- Joins the base of a six-axis arm to its upper arm and houses the waist and shoulder drives; 150 a year.
- Datum: crossing of both axes; x along the shoulder axis, z up, front −y; mm.
- Two reducers: body 112 × 32 deep, flange 138, twelve M5 on 126, one 5 mm dowel. Waist seat faces down at z −202; shoulder seat faces −x at x −69.
- Motors, entering from +x: 60 square, upright at y 80, z −138 to −8; 80 square, along x at z −70, x −5 to 123. A separate cover closes that side.
- Waist motor's bracket: two of its M5 screws, at x −42, y −8 and 22, are reached by a straight key from above, through holes that M8 set screws then plug.
- Base rim: radius 90, z −187. The well inside it, radius 80 down to z −215, takes the waist reducer and its seat.
- Waist stop dog: foot 42 × 20 × 12, 102 in front of the waist axis, sunk from below at z −186; two M6, 26 apart.
- The arm's stop finger: radius 89, x −70 to −57, buffer 42 long; stops at ±136.5°.
- Peak torques 304 (waist) and 433 N m (shoulder); stop blow 30 kN; oil mist.

The turret has to hold two reducer seats square to each other and still open wide enough for two motors. I sand-cast it in A356-T6 round one core and mill the seats, since at 150 a year solid stock would mostly become chips.

The walls are about 6.5 mm, with 1.5° of draft. The shoulder's deck is 15 mm thick, for M5 threads 11 mm deep. The waist seat is the end of a 142 mm spigot, which reaches below the skirt. Each dowel enters a short slot that points to the bore, so pin and bore cannot fight.

The side toward +x is open on a plane that leans 18°, with six M4 bosses for the cover. A lug under the shoulder reaches to radius 97, and its flanks meet the arm's buffer squarely.

The dog sits in a close pocket. With 5 mm corners the dog has a flat of only 10 mm at its end, which at 30 kN bears 30,000 / (10 × 12) = 250 MPa, while A356-T6 yields at about 165 MPa, so the pocket could dent. I therefore mill the pocket's corners to 1.5 mm, with a 3 mm cutter, and ask the dog's designer for corners of 2 mm in place of 5: the flat is then 16 mm wide and bears 30,000 / (16 × 12) = 156 MPa. That is still close to yield, so this wants a test.

The part in CadQuery (millimetres):

```python
"""Turret."""

import math

import cadquery as cq

SHOULDER_Z = 275  # J2 above the floor
J2_RANGE = 135
OVERTRAVEL = 1.5  # from the end of a range to its hard stop
THREAD_PITCH = {2: 0.4, 3: 0.5, 4: 0.7, 5: 0.8, 6: 1, 8: 1.25}
LEAD_IN = 0.5
DOWEL_LENGTH = {3: 10, 4: 12, 5: 16}  # ISO 2338; the piece that they clock has an H7 hole or a slot
DOWEL_SLOT = 1  # travel of a pin in a slot that points to the pilot or the other pin, so that the two cannot fight
NOTCH_W, NOTCH_DEPTH = 4, 3
REDUCER_CIRCLE, REDUCER_M, REDUCER_BODY, REDUCER_DEPTH, REDUCER_RISE = 126, 5, 112, 32, 25
REDUCER_FEET, REDUCER_FOOT_Y = (-8, 22), 42
FLANGE_SCREWS = 12
DOG_LONG, DOG_SCREWS = 42, 26  # the length of the dog's foot, and the pitch of its screws
STOP_WIDE = 20
STOP_FOOT = 12
STOP_CORNER = 2  # of the dog's foot, whose flat end takes the blow; the pocket's corners are 0.5 smaller and clear it
STOP_PLAY = 0.1
STOP_M = 6
FINGER = (12, 16)
THICK_JACKET = 42
J1_BUFFER = 102
J2_BUFFER = 89
WALL = 6.5
DRAFT = 1.5
SIDE, SEAM = 70, 1  # the upper arm's inner face from the arm's plane; the gap at each axis
SHOULDER_R = 75
BASE_H, BASE_R, BASE_DECK = 88, 90, 48
SHOULDER_ON, TRUNK_ON = cq.Plane.named("XZ"), cq.Plane((0, 0, 0), (0, 0, 1), (0, -1, 0))
SKIRT_Z, SPIGOT_D, SHOULDER_DECK = BASE_H + SEAM - SHOULDER_Z, 142, 15
SPIGOT_Z = BASE_DECK + REDUCER_RISE - SHOULDER_Z
J1_ON = cq.Plane((0, 0, SPIGOT_Z), (0, 1, 0), (0, 0, -1))
J2_ON = cq.Plane((SEAM - SIDE, 0, 0), (0, 0, -1), (-1, 0, 0))
TURRET_RIM = (31, -149, 75, -92, 76, 2.6, 2.7, 18)
SHOULDER = [(SEAM - SIDE, -SHOULDER_R, SHOULDER_R, -SHOULDER_R, SHOULDER_R, 2, 2, 0), (-56, -78, 75, -75, 75, 2, 2, 0), (-38, -104, 75, -78, 75, 2.2, 2.2, 3),
            (-6, -136, 75, -86, 76, 2.5, 2.5, 11), TURRET_RIM]
TRUNK = [(SKIRT_Z, -90, 90, -124, 90, 2, 2, 0), (-170, -89, 88, -126, 89, 2, 2.1, 0), (-153, -78, 77, -127, 82, 2.05, 2.3, 0), (-135, -68, 66, -127, 73, 2.15, 2.7, 0),
         (-113, -63, 62, -127, 68, 2.3, 3, 0), (-75, -58, 57, -126, 62, 2.3, 3.1, 0), (-35, -50, 50, -123, 54, 2.3, 3, 0), (-2, -41, 41, -116, 44, 2.2, 2.7, 0),
         (15, -30, 30, -100, 36, 2.1, 2.3, 0), (27, -18, 18, -56, 24, 2, 2, 0)]  # its back, round the J1 motor
DOG = [(SKIRT_Z, -35, 35, -20, 118, 6, 2, 0), (-170, -34, 34, -20, 117, 6, 2, 0), (-156, -28, 28, -20, 110, 4, 2, 0), (-144, -16, 16, -20, 66, 3, 2, 0)]  # holds the dog of J1
DOG_SCREW_X, DOG_SCREW_L = -14, 6  # a set screw in its front pushes the dog against the back of the pocket
BELT_PLUG_ON = cq.Plane((-23, -75, -28), (1, 0, 0), (0, -1, 0))  # a plugged hole in the shoulder's front, through which the tension of the J2 belt is gauged
BOSS_AT, BOSS_R = (-83, 0, -165), 17  # on the skirt's side
TURRET_BLENDS = [(18, 0.32, 0.66), (7, 0.06, 0.94), (5, 0, 1)]  # of shoulder, dog and boss into the trunk: width, and from and to along the crease
J2_LUG_R = J2_BUFFER + FINGER[1] / 2
TURRET_SCREWS = [(65, 8), (-19, 66), (-122, 47), (-122, -57), (12, -78), (54, -52)]  # in the rim's y and z


def polar(radius, degrees):
    return radius * math.cos(math.radians(degrees)), radius * math.sin(math.radians(degrees))


def circle_of(diameter, count, first=0):
    return [polar(diameter / 2, first + 360 * k / count) for k in range(count)]


def tan(degrees):
    return math.tan(math.radians(degrees))


def section(x, y0, y1, z0, z1, above, below, skew, slope):
    """The outline of one row. Both halves lean in from the parting at z = 0 by slope, the draft."""
    y, half, edges = (y0 + y1) / 2, (y1 - y0) / 2, []
    skewed = lambda p, at=x: cq.Vector(at - tan(skew) * p.y, p.y, p.z)
    for high, power in ((z1, above), (z0, below)):
        lean = min(slope * abs(high), 0.6 * half)
        turns = [k * math.pi / 200 for k in range(201)]
        rise = [abs(math.sin(t)) ** (2 / power) if 0 < k < 200 else 0 for k, t in enumerate(turns)]
        fine = [cq.Vector(0, y + (half - lean * r * (1 - r)) * math.copysign(abs(math.cos(t)) ** (2 / power), math.cos(t)), high * r) for t, r in zip(turns, rise)]
        run = [0]
        for a, b in zip(fine, fine[1:]):
            run.append(run[-1] + (b - a).Length)
        points = [fine[0]]
        for k in range(1, 10):
            s = run[-1] * k / 10
            i = sum(r <= s for r in run) - 1
            points.append(fine[i] + (fine[i + 1] - fine[i]) * ((s - run[i]) / (run[i + 1] - run[i])))
        points.append(fine[-1])
        ways = [cq.Vector(0, -lean, way * high).normalized() * (run[-1] / 10) for way in (1, -1)]
        edges.append(cq.Edge.makeSpline([skewed(p) for p in points], [skewed(w, 0) for w in ways], parameters=list(range(11)), scale=False))
    return cq.Wire.assembleEdges(edges)


def even(rows, count):
    """Rows at even steps, on curves that pass through the given ones and never overshoot them."""
    steps = [math.hypot(b[0] - a[0], max(abs(v - u) for u, v in zip(a[1:5], b[1:5]))) for a, b in zip(rows, rows[1:])]
    rates = [[(v - u) / h for u, v in zip(a, b)] for a, b, h in zip(rows, rows[1:], steps)]
    slopes = [rates[0], *([2 * p * q / (p + q) if p * q > 0 else 0 for p, q in zip(a, b)] for a, b in zip(rates, rates[1:])), rates[-1]]
    out = []
    for i in range(count):
        s, k = i * sum(steps) / (count - 1), 0
        while k < len(steps) - 1 and s > steps[k]:
            s, k = s - steps[k], k + 1
        t, h = s / steps[k], steps[k]
        out.append([(1 + 2 * t) * (1 - t) ** 2 * a + t * (1 - t) ** 2 * h * p + t * t * (3 - 2 * t) * b + t * t * (t - 1) * h * q for a, b, p, q in zip(rows[k], rows[k + 1], slopes[k], slopes[k + 1])])
    return out


def body(rows, on, count=14):
    """A smooth solid through rows."""
    return cq.Solid.makeLoft([section(*row, tan(DRAFT)).moved(cq.Location(on)) for row in even(rows, count)])


def gap(shape, p):
    return shape.distance(cq.Vertex.makeVertex(p.x, p.y, p.z))


def nearest(skin, p, step=0.01):
    """The point of a skin that is closest to p, from the slope of the squared distance."""
    ways = [cq.Vector(step, 0, 0), cq.Vector(0, step, 0), cq.Vector(0, 0, step)]
    return p - cq.Vector(*[(gap(skin, p + way) ** 2 - gap(skin, p - way) ** 2) / (4 * step) for way in ways])


def normal(skin, p):
    """The outward normal at p, taken a hair inside the face's border."""
    face = min(skin.Faces(), key=lambda f: gap(f, p))
    return face.normalAt(p + (face.Center() - p) * 1e-4)


def blend(a, b, width, start, end, count=24):
    """The round that fills the crease where two smooth bodies meet; over a part of the crease, it runs out at both ends."""
    skins = [cq.Compound.makeCompound([face for face in solid.Faces() if face.geomType() != "PLANE"]) for solid in (a, b)]
    edges = []
    for f in skins[0].Faces():
        cuts = f.split(skins[1]).Edges()
        for g in skins[1].Faces():
            edges += [cq.Edge.makeSpline(cut.positions([k / 60 for k in range(61)])) for cut in cuts if gap(g, cut.positionAt(0.5)) < 0.01]
    crease = max(cq.Wire.combine(edges, 0.01), key=lambda wire: wire.Length())
    closed = (crease.positionAt(1) - crease.positionAt(0)).Length < 0.1
    sections = []
    for k in range(count + 1):
        p = crease.positionAt(start + (end - start) * k / count)
        wide = width if closed else width * math.sqrt(math.sin(math.pi * (k + 0.3) / (count + 0.6)))
        normals = [normal(skin, p) for skin in skins]
        feet = [nearest(skin, p + (other - n * other.dot(n)).normalized() * wide) - n * 0.3 for skin, n, other in zip(skins, normals, normals[::-1])]
        root = p + (p * 2 - feet[0] - feet[1]).normalized() * 2
        sections.append(cq.Wire.assembleEdges([cq.Edge.makeBezier([feet[0], p, feet[1]]), cq.Edge.makeLine(feet[1], root), cq.Edge.makeLine(root, feet[0])]))
    return [cq.Solid.makeLoft(run) for run in ((sections[:count // 2 + 1], sections[count // 2:]) if closed else [sections])]


def inset(row, wall, x=None):
    return (row[0] if x is None else x, row[1] + wall, row[2] - wall, row[3] + wall, row[4] - wall, *row[5:])


def rim_plane(row, on):
    """The plane of a cover's seam; its x is the row's y, and its y the row's z."""
    return cq.Plane(cq.Location(on) * cq.Location(cq.Plane((row[0], 0, 0), (-tan(row[7]), 1, 0), (1, tan(row[7]), 0))))


def on_rim(row, points):
    return [(y / math.cos(math.radians(row[7])), z) for y, z in points]


def round_of(points):
    """A round piece from its profile (r, z)."""
    return cq.Workplane("XZ").polyline(points).close().revolve(360, (0, 0, 0), (0, 1, 0)).val()


def placed(tool, on, points=((0, 0),)):
    return cq.Workplane(on).pushPoints(list(points)).eachpoint(lambda loc: tool.moved(loc), True)


def drill(on, d, depth, above):
    """A plain hole that goes down from a plane."""
    return cq.Workplane(on).workplane(offset=above).circle(d / 2).extrude(-depth - above)


def tap_drill(m, depth):
    """The tap drill's diameter, and how deep it cuts to that diameter."""
    return round(m - THREAD_PITCH[m], 1), depth + math.ceil(4 * THREAD_PITCH[m]) / 2


def tap(on, points, m, depth):
    """Tapped holes, with the drill's point beyond the thread."""
    d, deep = tap_drill(m, depth)
    hole = round_of([(0, 0), (m / 2, 0), (m / 2, -depth), (d / 2, -depth), (d / 2, -deep), (0, -deep - d / 2 * tan(20))])
    return placed(hole, on, points)


def dowel_slot(on, point, d, depth):
    """A keyway along x for the free end of a pin."""
    return cq.Workplane(on).pushPoints([point]).slot2D(DOWEL_SLOT + d, d).extrude(-depth - 0.5)


def notch(on, radius):
    """The two of a joint take one gauge key when its axis is at zero."""
    return cq.Workplane(on).pushPoints([(0, -radius - NOTCH_W / 2)]).slot2D(2 * NOTCH_W, NOTCH_W, 90).extrude(-NOTCH_DEPTH)


def seat(d, depth):
    """A bore with its lead-in."""
    return round_of([(0, 0), (d / 2 + LEAD_IN, 0), (d / 2, -LEAD_IN), (d / 2, -depth), (0, -depth)])


def flute(on, point, middle, radius, low, high):
    """The shape of a cover screw's boss, which is kept out of the room: round at the screw, and running on into the wall, away from the middle."""
    way = math.degrees(math.atan2(point[1] - middle[1], point[0] - middle[0]))
    x, y = polar(15, way)
    return cq.Workplane(on).workplane(offset=low).pushPoints([(point[0] + x, point[1] + y)]).slot2D(30 + 2 * radius, 2 * radius, way).extrude(high - low)


def lug(on, reach, jacket, limit, root, depth):
    """The lug whose flanks a jacket meets squarely, just past both ends of a range; it points along x."""
    corner = lambda radius, side: polar(radius, side * (180 - limit - OVERTRAVEL - math.degrees(math.asin(jacket / 2 / radius))))
    return (
        cq.Workplane(on)
        .moveTo(*corner(root, -1))
        .lineTo(*corner(reach, -1))
        .threePointArc((reach, 0), corner(reach, 1))
        .lineTo(*corner(root, 1))
        .close()
        .extrude(-depth)
    )


TURRET_RIM_ON = rim_plane(TURRET_RIM, SHOULDER_ON)
TURRET_TAPS = on_rim(TURRET_RIM, TURRET_SCREWS)
DOG_ON = cq.Plane((0, -J1_BUFFER, SKIRT_Z + STOP_FOOT), (1, 0, 0), (0, 0, -1))
DOG_SCREW_ON = cq.Plane((DOG_SCREW_X, -J1_BUFFER - STOP_WIDE / 2 - DOG_SCREW_L, SKIRT_Z + STOP_FOOT / 2), (1, 0, 0), (0, -1, 0))
TRUNK_FLOOR = SKIRT_Z + 8
KEY_WAY = 18
TURRET_KEY_WAYS = [cq.Plane((-REDUCER_FOOT_Y, along, z), (1, 0, 0), (0, 0, 1)) for along, z in zip(REDUCER_FEET, (74.5, 72))]
SKIRT_ON = cq.Plane((0, 0, SKIRT_Z), (0, 1, 0), (0, 0, -1))


def turret_skin():
    trunk = body(TRUNK, TRUNK_ON, count=20)
    boss = cq.Solid.makeSphere(BOSS_R, angleDegrees1=-90).moved(cq.Location(BOSS_AT) * cq.Location((0, 0, 0), (0, 1, 0), 90))
    limbs = [body(SHOULDER, SHOULDER_ON), body(DOG, TRUNK_ON, count=20), boss]
    blends = [run for limb, sizes in zip(limbs, TURRET_BLENDS) for run in blend(limb, trunk, *sizes)]
    return (
        cq.Workplane(obj=trunk.fuse(*limbs).clean().fuse(*blends).clean())
        .union(cq.Workplane("XY", origin=(0, 0, SPIGOT_Z)).circle(SPIGOT_D / 2).extrude(SKIRT_Z - SPIGOT_Z))
        .union(lug(J2_ON, J2_LUG_R, THICK_JACKET, J2_RANGE, 60, 32))
        .cut(cq.Workplane(TURRET_RIM_ON).pushPoints([(-10, 0)]).rect(260, 280).extrude(30))
    )


def turret_room():
    """The room opens at the cover's seam, less the bosses of the cover's screws."""
    trunk = [inset(TRUNK[1], WALL + 2, TRUNK_FLOOR), inset(TRUNK[1], WALL + 2.5, -168), *(inset(row, WALL) for row in TRUNK[2:-2]), inset(TRUNK[-2], WALL, 9), inset(TRUNK[-1], WALL, 20)]
    shoulder = [inset(SHOULDER[1], WALL + 1, SHOULDER[0][0] + SHOULDER_DECK), inset(SHOULDER[2], WALL + 2, -34), inset(SHOULDER[3], WALL + 0.5), inset(TURRET_RIM, WALL + 1, TURRET_RIM[0] - 2)]
    mouth = section(*shoulder[-1], tan(DRAFT)).moved(cq.Location(SHOULDER_ON))
    room = (
        cq.Workplane(obj=body(trunk, TRUNK_ON, count=20))
        .union(body(shoulder, SHOULDER_ON))
        .union(cq.Solid.extrudeLinear(mouth, [], TURRET_RIM_ON.zDir * 24))
    )
    middle = on_rim(TURRET_RIM, [((TURRET_RIM[1] + TURRET_RIM[2]) / 2, 0)])[0]
    for point in TURRET_TAPS:
        room = room.cut(flute(TURRET_RIM_ON, point, middle, 6.5, -14, 40))
    return room


turret = (
    turret_skin()
    .cut(turret_room())
    .cut(placed(seat(REDUCER_BODY, REDUCER_DEPTH + 1), J1_ON))
    .cut(placed(seat(REDUCER_BODY, SHOULDER_DECK + 4), J2_ON))
)
for on in (J1_ON, J2_ON):
    turret = turret.cut(tap(on, circle_of(REDUCER_CIRCLE, FLANGE_SCREWS, 15), REDUCER_M, 11))
turret = turret.cut(tap(TURRET_RIM_ON, TURRET_TAPS, 4, 8.5))

# the pocket of the dog, with x along the blow
pocket = cq.Workplane(DOG_ON).rect(DOG_LONG + STOP_PLAY, STOP_WIDE + STOP_PLAY).extrude(STOP_FOOT).edges("|Z").fillet(STOP_CORNER - 0.5)
turret = turret.cut(pocket).cut(tap(DOG_ON, [(side * DOG_SCREWS / 2, 0) for side in (-1, 1)], STOP_M, 2 * STOP_M))

for on in (J1_ON, J2_ON):
    turret = turret.cut(dowel_slot(on, (-REDUCER_CIRCLE / 2, 0), REDUCER_M, DOWEL_LENGTH[REDUCER_M] / 2))
turret = turret.cut(notch(SKIRT_ON, BASE_R)).cut(notch(J2_ON, SHOULDER_R))
for on in (*TURRET_KEY_WAYS, BELT_PLUG_ON):
    turret = turret.cut(drill(on, 8, KEY_WAY, 3))
turret = turret.cut(drill(DOG_SCREW_ON, 6, DOG_SCREW_L + 1, 2))

result = turret
```
